When our mower hits something, a floating front cover moves back 5 mm and then needs something solid behind it. That is this part.

Datum: x from the centreline, z from the ground, y forward from the body's front wall at z 93. The wall leans 1.5 degrees, its top further forward, and is flat over x ±42 from z 66 to 117. Above that the body's lip stands out to y 7.5. It takes four M4 bolts at x ±32, z 79 and 107.

The cover's rear rim is 410 × 54 mm, centred at z 93.5, and must come to rest at y 16.3. Two plungers, up to 12.2 mm thick, guide the cover at x ±110, z 97. Their 17 mm heads pull up against this part from behind at y 7.3. A 17 mm coil spring round each plunger pushes on its front. Two more posts in the cover, about 9.5 mm thick at x ±14, z 96, carry magnets for sensors behind the wall. They end at y 9.3 and must be free to move back to y 4.3.

The front wheels, x 137 to 204, reach y −8; allow 3 mm more. The mower can push with 125 N at x 200. Outdoors, 50,000 a year.

The hard case is 125 N at the end of an arm 158 mm beyond the mounting pad, 20 N m. A flat plate would bend, so depth has to grow toward the middle.

I mould one piece in PA6-GF30. A 3 mm face with a 7 mm deep edge matches the cover's rim. Behind it, on either side of the pad, run three long ribs, 3 mm thick: 15.5 mm deep near the pad, tapering to 7 at the tips. At the pad's edge that gives about 43 MPa, which this material carries. A full-speed corner hit will be higher and needs a test. The lowest rib stands at z 74.5, which leaves a slot 3 mm wide beside the lower edge. Set 2.5 mm lower, it would leave one only 0.5 mm wide and 4 mm deep, and the sliver of mould steel that forms it would soon break.

The pad is a hollow box, open to the front, whose 3 mm floor follows the wall's lean. The bolts go in from the front. Two bosses guide the plungers. Their holes are 13.2 mm wide but 12.4 high, so the pitch of two long mouldings can differ without jamming the cover.

CAD program (CadQuery, mm):

```python
"""Bumper carrier. Here y is the mower's and points to the rear: the brief's y 0 lies at y -262.7. x and z are the brief's. The tub is the mower's body."""

import math
import cadquery as cq

PLAN = [(50, -271, 7), (57, -135, 20), (82, -101, 30), (196, -42, 24), (194, 128, 20), (104, 176, 18), (48, 260, 18)]
SEAM_TOP = 182
TUB_INSET = 6
TUB_DRAFT = 1.5
BUMPER_Z = 93.5
BUMPER_HALF = 205
BUMPER_HIGH = 54
BUMPER_BACK = -284
PLUNGER_Z = 97
BUMPER_TRAVEL = 5
CARRIER_Y = BUMPER_BACK + BUMPER_TRAVEL
PLUNGER_X = 110
PLUNGER_END = -270
CARRIER_BOLTS = [(32, 79), (32, 107)]  # x, z
CARRIER_RIB, CARRIER_RIBS_Z = [(39, 0), (196, 0), (196, 7), (150, 9.5), (85, 15.5), (39, 15.5)], (74.5, 85, 112.5)  # x, depth


def both(half):
    """The left half of an outline or pattern, and its mirror image."""
    return [*half, *[(-x, *rest) for x, *rest in reversed(half)]]


def oblong(width, length, radius):
    return cq.Sketch().rect(width, length).vertices().fillet(radius)


def upright(y, z=0):
    """A workplane across the mower at y, its centre at height z, that faces the rear; its x runs along -x."""
    return cq.Workplane(cq.Plane((0, y, z), (-1, 0, 0), (0, 1, 0)))


def end_wall(y, z):
    """Where the tub's front or rear wall stands at a height."""
    return y - math.copysign(TUB_INSET + (SEAM_TOP - z) * math.tan(math.radians(TUB_DRAFT)), y)


def carrier_seat(inset):
    """What lies before the tub's front wall."""
    return (
        cq.Workplane("YZ")
        .polyline([(-300, 50), (end_wall(PLAN[0][1], 50) - inset, 50), (end_wall(PLAN[0][1], 130) - inset, 130), (-300, 130)])
        .close()
        .extrude(60, both=True)
    )


plate_width, plate_height = 2 * BUMPER_HALF + 2, BUMPER_HIGH - 1
pad_width, pad_height, pad_z = 84, 47, 92

carrier = upright(CARRIER_Y, BUMPER_Z).placeSketch(oblong(plate_width, plate_height, 11)).extrude(7, taper=1.5)
carrier = carrier.cut(
    upright(CARRIER_Y + 3, BUMPER_Z).placeSketch(oblong(plate_width - 6, plate_height - 6, 8)).extrude(5, taper=-1.5)
)
carrier = carrier.union(
    upright(CARRIER_Y + 2)
    .pushPoints(both([(x, BUMPER_Z) for x in (60, 85, 135, 160, 185)]))
    .rect(2.2, 48)
    .extrude(5, taper=1.5)
)

# Three long ribs, deepest at the pad, carry a bump at the end of an arm
plan = (
    cq.Workplane("XY", origin=(0, 0, 60))
    .polyline([(x, CARRIER_Y + deep) for x, deep in CARRIER_RIB])
    .close()
    .extrude(70)
    .mirror("YZ", union=True)
)
carrier = carrier.union(
    upright(CARRIER_Y + 2)
    .pushPoints(both([(118, z) for z in CARRIER_RIBS_Z]))
    .rect(170, 3)
    .extrude(14, taper=1)
    .intersect(plan)
)

pad = upright(CARRIER_Y + 1, pad_z).placeSketch(oblong(pad_width, pad_height, 6)).extrude(23, taper=1.5)
hollow = upright(CARRIER_Y - 1, pad_z).placeSketch(oblong(pad_width - 5.6, pad_height - 5.6, 3.2)).extrude(25, taper=1.5)
carrier = carrier.union(pad.intersect(carrier_seat(0))).cut(hollow.intersect(carrier_seat(3)))
carrier = carrier.cut(upright(-270).pushPoints(both(CARRIER_BOLTS)).circle(4.6 / 2).extrude(12))

for x in (PLUNGER_X, -PLUNGER_X):
    carrier = carrier.union(
        upright(CARRIER_Y + 1, PLUNGER_Z).center(x, 0).circle(17.6 / 2).extrude(PLUNGER_END - CARRIER_Y - 1, taper=1)
    )
    carrier = carrier.cut(
        upright(CARRIER_Y - 1, PLUNGER_Z)
        .center(x, 0)
        .placeSketch(oblong(13.2, 12.4, 6.1))  # oblong, for the two mouldings' pitch
        .extrude(PLUNGER_END - CARRIER_Y + 2, taper=-0.55)
    )

result = carrier
```
